A take-out robot stands on an injection press by one base plate, which joins its hollow steel pedestal to the platen adapter below. Measured from the plate's middle, the adapter has M16 threads at x = ±90 and ±270, y = ±120 mm; the platen's face lies at y = -140, and nothing may stand beyond it. The pedestal's walls come down on top, with their outer faces at y = ±100 and x = ±275. At rest the robot tips the plate about y with 13 kN m. Running unbraked into an end stop raises that to about 30 kN m, or adds 17 kN m about x. The shop air carries oil mist. 120 are needed a year.

The walls are welded on, so the plate is S235, laser-cut with its holes in one go.

All eight bolts lie outside the walls, where a wrench reaches them. Their centres are 20 mm from the side walls. Setting the robot square can take 1 mm of that, and the other 19 leave room for a small-series M16 washer of 28 mm and a 5 mm weld. The usual 30 mm washer could ride up on the weld.

That 20 mm is also the lever that bends the plate. If it tips about its edges, a corner bolt pulls most when both directions act: 13e6 x 570 / 1.044e6 + 17e6 x 260 / 272,000 = 23.3 kN. Over a strip about 58 mm wide, a 15 mm plate sees 23,300 x 20 / (58 x 15² / 6) = 214 MPa, against a yield of 235. At 10 mm it would be 482 MPa.

The plate is 600 x 280 mm, so its front edge ends level with the platen's face. The 18 mm holes give 2 mm of play to set the robot square. The corners have a radius of 15.

CAD program (FreeCAD, mm):

```python
"""Foot."""

import FreeCAD as App
import Part
from FreeCAD import Vector


def grid(us, vs):
    return [(u, v) for u in us for v in vs]


def pair(half, middle=0):
    return middle - half, middle + half


FOOT_L = 600
FOOT_W = 280
FOOT_T = 15
FOOT_R = 15
FOOT_HOLE, FOOT_HOLES = 18, grid((-270, -90, 90, 270), pair(120))  # M16 into the platen adapter


def make_foot():
    foot = Part.makeBox(FOOT_L, FOOT_W, FOOT_T, Vector(-FOOT_L / 2, -FOOT_W / 2, 0))
    corners = [
        e for e in foot.Edges
        if e.BoundBox.ZLength > FOOT_T / 2
    ]
    foot = foot.makeFillet(FOOT_R, corners)
    holes = [
        Part.makeCylinder(FOOT_HOLE / 2, FOOT_T + 2, Vector(x, y, -1))
        for x, y in FOOT_HOLES
    ]
    return foot.cut(holes)


result = make_foot()
Part.show(result)
```
